A hollow connector fixes the first joint of a wall lamp's arm to its cover and lets the leads through. From the cover's outer face, the joint's collar is tapped M13 × 1 and takes 8 mm of it, with an M3 set screw 3 mm from that face. Behind the face come the 1 mm cover, a 3 mm backing plate whose 13.3 mm hole has two flats 12.3 mm apart, and a lock nut 4 mm high. A 4.6 mm cable sleeve and a 1.9 mm lead run through it, guarded at both ends by bushings made for a 10 mm hole. It sees 6.5 N·m of bending at the cover, and up to 4.1 N·m of twist when the arm stands upright and is pushed sideways. Dry rooms, 5,000 a year.

Twist is the main risk: a plain threaded tube would unscrew under a sideways push. Two milled flats, 12 mm apart, key it in the backing plate. They run 14.7 mm from the wall end, far enough to pass under the set screw in the collar, so the same cut keys both neighbours.

The length is 18 mm: 8 in the collar, 1 and 3 for cover and plate, 4 for the nut, and 2 to spare. It is cut from 13 × 1.5 mm steel tube, S235, whose 10 mm bore takes the bushings as it is. The flats leave a wall of 1 mm, and the thread's root, 0.61 mm deep, leaves 0.89 mm.

M13 × 1 is cut over the whole length, so the nut can run up from behind. The ends are chamfered 0.7 mm outside to start the threads, and 0.3 mm inside to take the burr off where the bushings enter.

The model, in CadQuery:

```python
"""Wall nipple: z runs from its wall end into the collar; the cover's outer face is at z = 10."""

import cadquery as cq

ARM_THREAD = (13, 1)
EDGE, LEAD_IN = 0.3, 0.7  # chamfers on edges and on thread ends
NIPPLE_L = 18
NIPPLE_FLATS = 12
FLATS_L = 14.7
TUBE_D = ARM_THREAD[0]
TUBE_BORE = 10


def tube(length):
    """The nipple's tube, chamfered for its threads and deburred for the leads."""
    return (
        cq.Workplane("XY")
        .circle(TUBE_D / 2)
        .extrude(length)
        .faces("<Z or >Z")
        .edges()
        .chamfer(LEAD_IN)
        .faces(">Z")
        .workplane()
        .hole(TUBE_BORE)
        .edges(cq.selectors.RadiusNthSelector(0))
        .chamfer(EDGE)
    )


flats = (
    cq.Workplane("XY")
    .rarray(1, NIPPLE_FLATS + TUBE_D, 1, 2)
    .rect(TUBE_D, TUBE_D)
    .extrude(FLATS_L)
)
nipple = tube(NIPPLE_L).cut(flats)

result = nipple
```
